- Job: first reduction in a small servo gearbox, 4:1 from the motor, then 4.7:1 into the next wheel.
- Runs on a fixed steel pin, 1.2 mm across. Heights count from the lower thrust face; the upper one is at 3.5 mm.
- Motor pinion: 10 teeth, module 0.3, shifted +0.35, 7.5 mm from the pin, at heights 1.1 to 3.9.
- Next wheel: 47 teeth, module 0.25, shifted -0.35, 7.125 mm from the pin, at heights 0.2 to 1.7. Its own 1.2 mm pin runs the full height.
- All teeth have a 20° pressure angle; each mesh has 0.05 mm of backlash.
- Load: 6.8 mN m from the motor at stall; about 3,200 rpm unloaded. Greased, indoors.
- 30,000 a year.

The ratios fix 40 teeth at module 0.3 for the wheel and 10 at module 0.25 for the pinion. I make them one piece, since a joint between them would have to fit inside a 2.05 mm root circle.

At stall the pinion carries 6.8 x 4 / 1.25 = 22 N. Over the 1.5 mm face of the next wheel, with a form factor of 0.25, that is about 230 MPa at the root. Plastic fails there, so it is case-hardened steel, metal injection moulded because teeth this small at 30,000 a year would be slow to cut.

The pinion is shifted out by 0.35 of its module, which thickens its roots and leaves 0.4 mm of wall round the 1.25 mm bore. The wheel is shifted in to match the motor pinion. At 12.4 mm across it passes the next wheel's pin with 0.33 mm to spare. Its 1.4 mm face starts 0.2 mm above the next wheel. The whole gear is 3.2 mm long, which leaves 0.3 mm of end play.

CAD program (CadQuery, mm):

```python
"""Strong first gear. Its pin lies on the Z axis; the lower thrust face, from which the brief counts heights, is at z = 10.5."""

import math
import cadquery as cq

TOP = 17.0
MESH_1 = (0.3, 10, 40)  # module, pinion teeth, wheel teeth; of the strong gearbox, which this gear is for
MESH_2 = (0.25, 10, 47)
SHIFT, BACKLASH = 0.35, 0.05  # pinions are shifted out by that share of the module, wheels in
WHEEL_Z = {1: (12.4, 13.8), 2: (10.7, 12.2)}
GEAR_PLAY = 0.05
PIN_SIZES = {3: (1.5, 14), 2: (1.2, 10), 1: (1.2, 8)}  # diameter, length; each is shut in between two blind holes


def polar(radius, degrees):
    return radius * math.cos(math.radians(degrees)), radius * math.sin(math.radians(degrees))


def tip_radius(module, teeth, shift):
    return module * (teeth / 2 + 1 + shift)


def gear_outline(module, teeth, shift, z):
    """Involute spur teeth of 20 degrees, each flank and each root one arc; the first tooth lies on +X."""
    pressure = math.radians(20)
    pitch = module * teeth / 2
    base, tip = pitch * math.cos(pressure), tip_radius(module, teeth, shift)
    root = tip - 2.25 * module
    thick = module * (math.pi / 2 + 2 * shift * math.tan(pressure)) - BACKLASH / 2

    def half(r):
        roll = math.acos(min(base / r, 1))
        return math.degrees(thick / 2 / pitch + math.tan(pressure) - pressure - math.tan(roll) + roll)

    foot = max(base, root + 0.25 * module)
    middle = (2 * foot + tip) / 3
    outline = cq.Workplane("XY", origin=(0, 0, z)).moveTo(*polar(foot, -half(foot)))
    for k in range(teeth):
        at, following = k * 360 / teeth, (k + 1) * 360 / teeth
        outline = (
            outline
            .threePointArc(polar(middle, at - half(middle)), polar(tip, at - half(tip)))
            .lineTo(*polar(tip, at + half(tip)))
            .threePointArc(polar(middle, at + half(middle)), polar(foot, at + half(foot)))
            .threePointArc(polar(root, (at + following) / 2), polar(foot, following - half(foot)))
        )
    return outline.close()


def pinion_of(mesh, z):
    return gear_outline(mesh[0], mesh[1], SHIFT, z)


def wheel_of(mesh, z):
    return gear_outline(mesh[0], mesh[2], -SHIFT, z)


stage = 1

low, high = WHEEL_Z[stage]
foot = WHEEL_Z[stage + 1][0] - 0.1

wheel = wheel_of(MESH_1, low).extrude(high - low)
pinion = pinion_of(MESH_2, foot).extrude(low - foot)
bore = (
    cq.Workplane("XY", origin=(0, 0, foot))
    .circle((PIN_SIZES[stage][0] + GEAR_PLAY) / 2)
    .extrude(TOP - foot)
)

result = wheel.union(pinion).cut(bore)
```
